Please design the stiffener for an L-shaped hanger that carries a drip tray under an overhead beam.

The L is two 60 mm square steel tubes, 4 mm wall, with 8 mm outer corner radii. One hangs down; the other butts against it at the bottom and runs out level. Their side faces lie in one plane. Datum is the L's outer lower corner, in that plane.

The tray can put 810 N on the arm's tip, 705 mm from the joint: 570 N m, always downward. The joint is welded in the shop and painted, and then lives in coolant drip. Each track has twelve such hangers, so we need 480 a year.

Since both tubes are flush at the side, one flat plate can lap over them and be fillet-welded round its edge, wherever that lies on a tube. It needs no fitting into the corner. But 274 mm of the sloping edge span the open corner, and coolant would creep in behind the plate along both tubes' inner edges, where paint doesn't reach. So these edges must be welded to the plate's back too, 194 mm on each tube. The butt joint is welded first, and ground flush where the plate covers it. I use 6 mm S235, laser-cut, with no bend.

The legs are 260 mm long. Across the corner the plate is 205 mm deep, so the whole 570 N m would give 570,000/(6×205²/6) = 13.6 MPa in it. The length serves to spread the load along thin tube walls.

The plate's corner sits 12 mm in from the L's outer faces. This clears the tubes' 8 mm radii and leaves a flat strip for the weld. At both tips the plate is 30 mm wide, so it ends on flat tube with 18 mm to the inner edge. A straight 45° edge joins the tips.

CAD program (CadQuery, mm):

```python
"""Gusset.

The origin is the plate's corner, 12 mm in and 12 mm up from the L's outer lower corner.
The hanging tube runs toward +y and the level one toward -x; z points away from their side faces.
"""

import cadquery as cq

GUSSET = 260
GUSSET_SHEET = 6

points = [(0, 0), (0, GUSSET), (-30, GUSSET), (-GUSSET, 30), (-GUSSET, 0)]

result = cq.Workplane("XY").polyline(points).close().extrude(GUSSET_SHEET)
```
